This is the lower rear shell of a quadcopter's body, 100 a year, used outdoors. Datum: centre plane, rear leg beam's axis, underside of the frame tray; y runs aft, z up.

- Belly shell ahead: seam at y -5, 118 mm wide, lowest point z -22.5.
- Leg beam: 10 mm long, z -12 to 0, passing out through both sides.
- Tray: M3 nuts at x ±14, y 34 and 64.
- Arm bracket below the tail: plate from y 84 to 145, upper face at z 0, screw heads 6 mm high. It is bolted on after this shell, to a 36 mm square block at y 104 that is already in the frame and rises from the plate.
- Canopy above: seam at z 34. Its M4 thumb screw comes from aft, tilted 12° down toward the nose, and needs a thread behind a face at y 153, z 51.

The body's tip is at y 158. Warm air from the electronics must leave here. Loads are airflow and the thumb screw's pull.

A closed, curved shell with posts and vents at 100 a year suits sintered PA12, painted, with a 1.5 mm wall.

The beam is already in the frame when the fairing goes on, so the side notches open forward: the fairing rises from below, then slides 12 mm forward over the beam. Four bosses reach up to the tray. Their screws go in from below and seat on 2.5 mm of nylon at the bottom of 6.6 mm wells.

Behind y 80 the underside steps up to a flat at z 7, just above the bracket's screw heads. A window with 0.3 mm of play at the sides and rear lets the square block through. The step's upright wall faces aft, so it takes the five air outlets, each 3 x 8 mm.

The thumb screw would soon strip a thread in nylon, so an 11 mm lug on a post holds a brass M4 insert, tilted by the same 12°.

The model, in CadQuery:

```python
"""Tail fairing. Its notches open forward, and its post takes the canopy's thumb screw.
The origin is the aircraft's: the brief's datum lies at y = 88, z = 113."""

import math
import cadquery as cq

NOSE_TIP, TAIL_TIP = (-308, 120), (246, 157)
HULL_ROWS = [(-297, 21, 105, 120, 138), (-280, 35, 100, 121, 149), (-254, 50, 97, 123, 158), (-222, 63, 95, 126, 165),
             (-183, 71, 93, 130, 174), (-135, 73, 92, 136, 187), (-80, 71, 91, 143, 201), (-10, 66, 90, 149, 208),
             (60, 61, 90, 152, 211), (120, 56, 91, 155, 212), (168, 51, 97, 157, 211)]
FULLNESS = (2.6, 2.0)  # of the section below and above its widest line: 2 is an ellipse
WALL = 1.5
SEAM = 0.4
LIP_PLAY = 0.3
SPLIT_Z = 147
TAIL_FLAT_Z = 120
TAIL_FLAT_Y = 168
TAIL_BOSSES = [(14, 122), (14, 152)]
BOSS_D = 10
BOSS_SEAT = 2.5
BOSS_WELL = 6.6
LATCH_AT = (245.5, 165)
LATCH_TILT = 12
LATCH_PAD = (14, 4.5)
LATCH_LUG = (11, 9)
M3_CLEAR = 3.4
M4_INSERT = 5
TRAY_Z = 113
FRAME_LOW = 108
BULKHEAD_SIDE = 36
BEAM_W = 10
BEAM_H = 12
BULKHEAD_Y = 192  # the middle of the frame's square block
LEG_Y = 88
KEEL_TOP = TRAY_Z - BEAM_H
TAIL_Y = LEG_Y - BEAM_W / 2 - LIP_PLAY


def both(points):
    """The points and their mirror images across x = 0."""
    return [(side * x, *rest) for x, *rest in points for side in (1, -1)]


def polar(radius, angle):
    return radius * math.cos(math.radians(angle)), radius * math.sin(math.radians(angle))


def block(x=(-400, 400), y=(-400, 400), z=(-400, 400)):
    return cq.Workplane(origin=(x[0], y[0], z[0])).box(x[1] - x[0], y[1] - y[0], z[1] - z[0], centered=False)


def smooth(xs, values, x):
    """A curve through the values that never overshoots them."""
    rates = [(b - a) / (q - p) for a, b, p, q in zip(values, values[1:], xs, xs[1:])]
    slopes = [rates[0], *(2 * p * q / (p + q) if p * q > 0 else 0 for p, q in zip(rates, rates[1:])), rates[-1]]
    k = max(i for i in range(len(rates)) if xs[i] <= x)
    h = xs[k + 1] - xs[k]
    t = (x - xs[k]) / h
    return (1 - t) ** 2 * ((1 + 2 * t) * values[k] + t * h * slopes[k]) + t * t * ((3 - 2 * t) * values[k + 1] + (t - 1) * h * slopes[k + 1])


def hull_row(y):
    """Half width, widest line, depth and height at y. The tail closes as an ellipse."""
    (last_y, *last), (tail_y, tail_z) = HULL_ROWS[-1], TAIL_TIP
    tail = [(last_y + (tail_y - last_y) * math.sin(t), *(m + (v - m) * math.cos(t) for v, m in zip(last, (0, tail_z, tail_z, tail_z)))) for t in (0.5, 1, math.pi / 2)]
    ys, halves, keels, mids, crowns = zip((NOSE_TIP[0], 0, *[NOSE_TIP[1]] * 3), *HULL_ROWS, *tail)
    radii = (halves, [m - k for m, k in zip(mids, keels)], [c - m for m, c in zip(mids, crowns)])
    half, depth, height = (math.sqrt(smooth(ys, [r * r for r in column], y)) for column in radii)
    return half, smooth(ys, mids, y), depth, height


def hull_point(y, turn):
    half, mid, depth, height = hull_row(y)
    c, s = math.cos(turn), math.sin(turn)
    full = FULLNESS[s > 0]
    reach = (abs(c) ** full + abs(s) ** full) ** (-1 / full)
    return cq.Vector(half * reach * c, y, mid + (height if s > 0 else depth) * reach * s)


def skin(depth=0.0, stations=36, around=24):
    """The hull as one lofted solid, set in by depth."""
    sections, step = [], 0.01
    for k in range(stations):
        y = NOSE_TIP[0] + (TAIL_TIP[0] - NOSE_TIP[0]) * (1 - math.cos(math.pi * (k + 0.25) / (stations - 0.5))) / 2
        points = []
        for turn in (2 * math.pi * j / around - math.pi / 2 for j in range(around)):
            along = hull_point(y + step, turn) - hull_point(y - step, turn)
            across = hull_point(y, turn + step) - hull_point(y, turn - step)
            points.append(hull_point(y, turn) - along.cross(across).normalized() * depth)
        if k in (0, stations - 1):
            points = [cq.Vector(p.x, points[0].y, p.z) for p in points]
        edge = cq.Edge.makeSpline(points, periodic=True, parameters=list(range(around + 1)))
        sections.append(cq.Wire.assembleEdges([edge]))
    return cq.Workplane(obj=cq.Solid.makeLoft(sections))


def beam_way(y, open_to):
    """A notch for a leg beam, open toward a seam."""
    closed = y + math.copysign(BEAM_W / 2 + LIP_PLAY, y - open_to)
    return block(y=sorted((closed, open_to)), z=(KEEL_TOP - LIP_PLAY, TRAY_Z + LIP_PLAY))


TAIL_SEATS = both(TAIL_BOSSES)
LATCH = cq.Plane((0, *LATCH_AT), (1, 0, 0), (0, *polar(1, LATCH_TILT)))


def posts(d, top):
    """Rods at the tail's seats, from the top down."""
    return cq.Workplane(origin=(0, 0, top)).pushPoints(TAIL_SEATS).circle(d / 2).extrude(-30)


window, (lug_d, lug_l) = BULKHEAD_SIDE / 2 + LIP_PLAY, LATCH_LUG
face = cq.Workplane(LATCH).workplane(offset=-LATCH_PAD[1])
middle = face.plane.toWorldCoords((0, 0, -lug_l / 2))
mid_skin = skin(WALL / 2)

outside = block(y=(TAIL_Y + SEAM, 400), z=(0, SPLIT_Z)).cut(block(y=(TAIL_FLAT_Y, 400), z=(0, TAIL_FLAT_Z)))
inside = block(y=(TAIL_Y, 400), z=(0, SPLIT_Z + 1)).cut(block(y=(TAIL_FLAT_Y - WALL, 400), z=(0, TAIL_FLAT_Z + WALL)))
tail = skin().intersect(outside).cut(skin(WALL).intersect(inside))

# bosses, with wells for screws from below
tail = (
    tail.union(mid_skin.intersect(posts(BOSS_D, TRAY_Z)))
    .cut(posts(M3_CLEAR, TRAY_Z))
    .cut(posts(BOSS_WELL, TRAY_Z - BOSS_SEAT))
)

tail = tail.cut(beam_way(LEG_Y, open_to=TAIL_Y))
tail = tail.cut(block(x=(-window, window), y=(TAIL_FLAT_Y - 2 * WALL, BULKHEAD_Y + window), z=(TRAY_Z - LIP_PLAY, SPLIT_Z)))

# post and lug for the thumb screw
post = block(x=(-4, 4), y=(middle.y - 3.5, middle.y + 3.5), z=(TAIL_FLAT_Z + WALL, middle.z))
tail = (
    tail.union(mid_skin.intersect(post))
    .union(face.circle(lug_d / 2).extrude(-lug_l))
    .cut(face.circle(M4_INSERT / 2).extrude(-(lug_l + 2)))
)

# cooling outlets
outlets = (
    cq.Workplane("XZ", origin=(0, TAIL_FLAT_Y, FRAME_LOW - 2))
    .rarray(8, 1, 5, 1)
    .slot2D(8, 3, 90)
    .extrude(2 * WALL)
)
result = tail.cut(outlets)
```
